This part closes a slow cooker's base from below and carries it on the counter. Heights are from the counter, radii from the cooker's axis.

- The shell's lower edge, 109.3 to 110 mm in radius, rests on it at 17 mm.
- The shell has a notch 17.6 mm wide at that edge, 4.5 mm deep, with 20° flanks, centred 6.3 mm right of the rear centreline, seen from the front. It must stop the part turning. Just above the notch, the shell's seam stands in to 107 mm radius, and the part must clear it.
- An M4 bolt on the axis ends 5 mm above the counter. Its nut and toothed washer, 3.7 mm high together, pull up with 125 N and must clear the counter. The teeth bite through the paint and earth the part.
- Wiring lies above 20 mm within 100 mm radius, and above 25 mm outside that. The space needs venting, but no finger may enter.
- Water running down the shell must stay out.
- The full cooker weighs 62 N. Empty, at 34 N, it must not tip under 20 N pressed down at 145.5 mm radius, left or right.
- 500,000 a year.

Feet, ledge and floor can all come from one pressing, so the pan is 0.8 mm galvanised DX51D, drawn, pierced and painted.

Tipping places the feet. Four at 86 mm radius, on the diagonals, put the tipping line 61 mm out, and a foot lifts at 34 × 61 / 84.5, about 25 N. They are shallow balls of 14 mm radius that drop 6 mm below the floor, with blended roots so that the sheet can stretch.

The shell stands on a narrow ledge. Inside it a dam rises 4 mm against water; outside, a skirt turns down 5 mm so that drips fall clear. A lug 16 mm wide at the ledge stands in the shell's notch with 0.8 mm of play on each flank. It is as high as the dam, 0.5 mm below the notch's top, and runs out to the skirt. Pressed sheet can't follow a sharp root, so the lug rises from the ledge and the dam with the ledge's own inside radius of 0.8 mm. Beside each flank that takes 0.8 / tan 55°, or 0.56 mm, of the ledge; with only 0.3 mm of play the shell's edge would stand on the radius.

The middle is raised to 13 mm, which keeps the nut 9 mm off the counter. Sixteen slots, 3 mm wide, vent the space between the feet.

The part in CadQuery (millimetres):

```python
"""Bottom pan."""

from math import cos, hypot, radians, tan
import cadquery as cq

SHELL_Z = 17
M4_HOLE = 4.5
KEY_X = 6.3
KEY_W = 16  # leaves the shell's notch clear of the radius at the lug's roots
KEY_FLANK = 20
PAN_SKIRT_R, PAN_DROP = 111.4, 5  # the skirt stands just proud of the shell, to leave a flat between the ledge's two bends
DAM_IN, DAM_OUT, DAM_H, DAM_LEAN = 104.5, 108.6, 4, 3
PAN_T, PAN_FLOOR_Z, PAN_BLEND, PAN_BEND = 0.8, 6, 3, 0.8
PAN_BOSS_Z, PAN_BOSS_R, PAN_BOSS_FOOT = 13, 10, 24  # recess for the nut
FEET, FOOT_AT, FOOT_BALL, FOOT_BLEND = 4, 86, 14, 3
VENT_W, VENT_L, VENT_AT, VENT_PITCH, VENTS = 3, 24, 66, 9, 4  # a group between each two feet
FORM_BASE = 20  # depth of the forms under the drawn pieces


def rounded(corners, inset):
    """A line through (x, y) ends and (x, y, radius) corners, moved to its right by the inset; a right angle without a radius stays sharp."""
    points = [cq.Vector(*c[:2]) for c in corners]
    ways = [(b - a).normalized() for a, b in zip(points, points[1:])]
    shifts = [cq.Vector(way.y, -way.x) * inset for way in ways]
    start, end = points[0] + shifts[0], points[-1] + shifts[-1]
    line = cq.Workplane("XZ").moveTo(start.x, start.y)
    for i in range(1, len(points) - 1):
        way_in, way_out = ways[i - 1], ways[i]
        if len(corners[i]) == 2:
            sharp = points[i] + shifts[i - 1] + shifts[i]
            line = line.lineTo(sharp.x, sharp.y)
            continue
        back = corners[i][2] * tan(way_in.getAngle(way_out) / 2)
        a = points[i] - way_in * back + shifts[i - 1]
        b = points[i] + way_out * back + shifts[i]
        line = line.lineTo(a.x, a.y).tangentArcPoint((b.x, b.y), relative=False)
    return line.lineTo(end.x, end.y)


def step(inset):
    """What is cut away outside the dam, down to the ledge, for the shell to stand there; it leaves the lug standing."""
    half, h = KEY_W / 2 - inset / cos(radians(KEY_FLANK)), 2 * DAM_H
    lean = h * tan(radians(KEY_FLANK))
    lug = (
        cq.Workplane("XZ", origin=(KEY_X, 0, SHELL_Z))
        .polyline([(-half - lean, -h), (half + lean, -h), (half - lean, h), (lean - half, h)])
        .close()
        .extrude(-2 * PAN_SKIRT_R)
    )
    # the circles start within the lug, so that the dam's wall has no seam
    ledge = cq.Plane((0, 0, SHELL_Z - inset), (KEY_X, DAM_OUT, 0), (0, 0, 1))
    return cq.Workplane(ledge).circle(PAN_SKIRT_R + 5).circle(DAM_OUT - inset).extrude(DAM_H + 1).cut(lug)


def beneath(corners, t, inset):
    """The solid under the upper face of a drawn piece that ends in a skirt; with inset, under its lower face."""
    skirt_r, edge_z = corners[-1]
    outline = rounded(corners, inset)
    if not inset:
        outline = outline.lineTo(skirt_r - t, edge_z)
    return (
        outline.lineTo(skirt_r - t, -FORM_BASE)
        .lineTo(0, -FORM_BASE)
        .close()
        .revolve(360, (0, 0, 0), (0, 1, 0))
    )


PAN_LINE = [(0, PAN_BOSS_Z + PAN_T), (PAN_BOSS_R, PAN_BOSS_Z + PAN_T, PAN_BLEND + PAN_T), (PAN_BOSS_FOOT, PAN_FLOOR_Z + PAN_T, PAN_BLEND),
            (DAM_IN - DAM_LEAN, PAN_FLOOR_Z + PAN_T, PAN_BLEND), (DAM_IN, SHELL_Z + DAM_H, PAN_BEND + PAN_T),
            (PAN_SKIRT_R, SHELL_Z + DAM_H), (PAN_SKIRT_R, SHELL_Z - PAN_DROP)]  # the ledge is cut into this


def pan_form(inset):
    dish, rise = beneath(PAN_LINE, PAN_T, inset).cut(step(inset)), PAN_T - inset

    def is_bend(edge, outside):
        """Whether an edge of dam, lug or ledge is an outside corner, on the skirt or the dam's top, or else an inside one."""
        p = edge.positionAt(0.5)
        r, h = hypot(p.x, p.y) + inset, p.z + inset - SHELL_Z
        return r > DAM_OUT - 0.01 and h > -0.01 and outside == (r > PAN_SKIRT_R - 0.01 or h > DAM_H - 0.01)

    # the inside corners come first, so that the outside bends run smoothly over them
    dish = dish.edges().filter(lambda e: is_bend(e, False)).fillet(PAN_BEND + inset)
    dish = dish.edges().filter(lambda e: is_bend(e, True)).fillet(PAN_BEND + rise)
    balls = (
        cq.Workplane(origin=(0, 0, FOOT_BALL))
        .polarArray(FOOT_AT, 180 / FEET, 360, FEET)
        .sphere(FOOT_BALL - rise, angle2=-25, combine=False)
    )

    def is_root(edge):
        c = edge.Center()
        return edge.geomType() == "CIRCLE" and abs(c.z - PAN_FLOOR_Z - rise) < 0.01 and hypot(c.x, c.y) > FOOT_AT / 2

    return dish.cut(balls).edges().filter(is_root).fillet(FOOT_BLEND + rise)


upper, lower = pan_form(0), pan_form(PAN_T)
pan = upper.cut(lower).cut(cq.Workplane().circle(M4_HOLE / 2).extrude(SHELL_Z))

vents = (
    cq.Workplane()
    .center(VENT_AT, 0)
    .rarray(1, VENT_PITCH, 1, VENTS)
    .slot2D(VENT_L + VENT_W, VENT_W)
    .extrude(SHELL_Z)
)
for k in range(FEET):
    pan = pan.cut(vents.rotate((0, 0, 0), (0, 0, 1), k * 360 / FEET))

result = pan
```
